- Closes the back of a drone's electronics box and ties its floor to its deck. 200 a year.
- Datum: bottom middle of the outer face; x along, y inward, z up from the floor's top.
- The deck is 1.2 mm thick, and its underside is at z = 57. It has slots of 20.25 x 1.25 mm at (±85, 0.5) for locating, and M3 screws come down at (±116, 8).
- M3 screws come up through the floor at (±116, 8) too.
- Two M5 tank bolts rise through the floor at (±60, 15), and each pulls down with 40 N in a hard landing.
- Corner brackets leave 282.5 mm of length.
- A lamp, 42 x 12, shows at (x 0, z 45). A power socket, 28 x 14, sits at (x 90, z 24) with M3 screws 20 mm to each side; its key is pulled by hand.
- Water that gets into the box must run out.

One bent sheet can do all of this: a web 282 mm long, a foot on the floor and two lugs under the deck. It is 1 mm 5052-H32, which takes a 1.5 mm inside bend without cracking and resists wet fertiliser well.

The foot is a strip only 8 mm deep, to leave the box free. It widens into ears round the two tank bolts, so that their pull goes into the upright web and doesn't rest on the thin floor alone. The bolt holes are 6 mm, loose enough for the M3 screws to set the wall's place.

Foot and lugs have 4.2 mm holes for M3 clinch nuts, since 1 mm of sheet is too thin to tap. Two tabs locate the deck while its screws go in.

Relief slots, 1.2 mm wide, end every bend, and the lower pair also drains the box. The lamp's window has 0.4 mm of play in all and the socket's 0.6.

The model, in CadQuery:

```python
"""Rear wall. The origin is the brief's datum, but here y runs up and z inward, and x runs the opposite way: the brief's x = 90 is -90 here."""

import math
import cadquery as cq

CLEAR = {2.5: 2.9, 3: 3.4, 4: 4.5, 5: 5.5}  # ISO 273 medium
CLINCH_HOLE = 4.2  # M3 self-clinching nuts, in 5052 and 6061 only
SHEET_BEND = 1.5

LEG_X = 157
LEG_Y = 60
PLATE = 1.2
WALL = 1
FLOOR_TOP, DECK_UNDER = 448, 505
BAY = DECK_UNDER - FLOOR_TOP
WALL_OUT = 172
WALL_LENGTH = 282
TABS = (-85, 85)
TAB = 20
WALL_BEND, RELIEF = SHEET_BEND + WALL, 1.2  # the lower bend reliefs drain the box
FOOT_END, FOOT_W, FOOT_EAR, WALL_LUG, WALL_FIX = 124, 8, 7, (16, 14), 8  # each wall has a foot on the floor and two lugs under the deck
WALL_FIXES = [(side * (FOOT_END - WALL_LUG[0] / 2), WALL_FIX) for side in (1, -1)]
LAMP_Z, LAMP_SIZE = 493, (42, 12)
ISOLATOR_X, ISOLATOR_Z = -90, 472  # in the rear wall, a hand's width under the rotors
INLET = (28, 14)
INLET_PITCH = 40
INLET_HOLES = [(side * INLET_PITCH / 2, 0) for side in (1, -1)]


def wall_foot():
    """Lies on the floor, under the tank's bolts; y runs inward from the wall's outer face."""
    bolt, (width, depth) = WALL_OUT - LEG_X, WALL_LUG
    ear = bolt + FOOT_EAR
    half = [(FOOT_END, WALL_BEND), (FOOT_END, depth), (FOOT_END - width, depth), (FOOT_END - width - depth + FOOT_W, FOOT_W),
            (LEG_Y + ear, FOOT_W), (LEG_Y + FOOT_EAR, ear), (LEG_Y - FOOT_EAR, ear), (LEG_Y - ear, FOOT_W)]
    foot = cq.Workplane("XZ").polyline(half + [(-x, y) for x, y in half[::-1]]).close().extrude(-WALL)
    foot = foot.edges("|Y").edges(">>Z[-2]").fillet(2)
    foot = foot.edges("|Y").edges(">Z").fillet(4)
    bolts = cq.Workplane("XZ").pushPoints([(LEG_Y, bolt), (-LEG_Y, bolt)]).circle((CLEAR[5] + 0.5) / 2).extrude(-WALL)
    return foot.cut(bolts)


def wall_lugs():
    width, depth = WALL_LUG
    return (
        cq.Workplane("XZ", origin=(0, BAY, 0))
        .pushPoints([(x, (WALL_BEND + depth) / 2) for x, _ in WALL_FIXES])
        .rect(width, depth - WALL_BEND)
        .extrude(WALL)
        .edges("|Y").edges(">Z").fillet(2)
    )


WALL_BENDS = [(0, 0, 2 * FOOT_END), *[(x, BAY, WALL_LUG[0]) for x, _ in WALL_FIXES]]  # middle, edge, length


def front_web():
    web = cq.Workplane("XY").box(WALL_LENGTH, BAY, WALL, centered=(True, False, False))
    web = web.union(cq.Workplane("XY").pushPoints([(at, BAY) for at in TABS]).rect(TAB, 2 * PLATE).extrude(WALL))
    for x, edge, length in WALL_BENDS:
        middle = cq.Workplane("XY", origin=(x, edge, 0))
        web = web.cut(middle.rect(length, 2 * WALL_BEND).extrude(WALL))
        ends = [(side * (length + RELIEF) / 2, 0) for side in (1, -1)]
        reliefs = (
            cq.Workplane("XY", origin=(x, edge, 0))
            .pushPoints(ends)
            .slot2D(2 * (WALL_BEND + RELIEF), RELIEF, 90)
            .extrude(WALL)
        )
        web = web.cut(reliefs)
    return web


def rear_web():
    lamp = (
        cq.Workplane("XY", origin=(0, LAMP_Z - FLOOR_TOP, 0))
        .rect(LAMP_SIZE[0] + 0.4, LAMP_SIZE[1] + 0.4)
        .extrude(WALL)
        .edges("|Z").fillet(2)
    )
    isolator = (ISOLATOR_X, ISOLATOR_Z - FLOOR_TOP, 0)
    inlet = (
        cq.Workplane("XY", origin=isolator)
        .rect(INLET[0] + 0.6, INLET[1] + 0.6)
        .extrude(WALL)
        .edges("|Z").fillet(1)
    )
    screws = cq.Workplane("XY", origin=isolator).pushPoints(INLET_HOLES).circle(CLEAR[3] / 2).extrude(WALL)
    return front_web().cut(lamp).cut(inlet).cut(screws)


def wall_bend(x, edge, length):
    way = -1 if edge else 1
    outer = WALL_BEND - WALL_BEND * math.sqrt(0.5)
    inner = WALL_BEND - SHEET_BEND * math.sqrt(0.5)
    return (
        cq.Workplane("YZ", origin=(x, edge, 0))
        .moveTo(0, WALL_BEND)
        .threePointArc((way * outer, outer), (way * WALL_BEND, 0))
        .lineTo(way * WALL_BEND, WALL)
        .threePointArc((way * inner, inner), (way * WALL, WALL_BEND))
        .close()
        .extrude(length / 2, both=True)
    )


wall = rear_web()
for x, edge, length in WALL_BENDS:
    wall = wall.union(wall_bend(x, edge, length))
wall = wall.union(wall_foot()).union(wall_lugs())

# the clinch holes in the foot and the lugs are in line
wall = wall.cut(cq.Workplane("XZ").pushPoints(WALL_FIXES).circle(CLINCH_HOLE / 2).extrude(-BAY))

result = wall
```
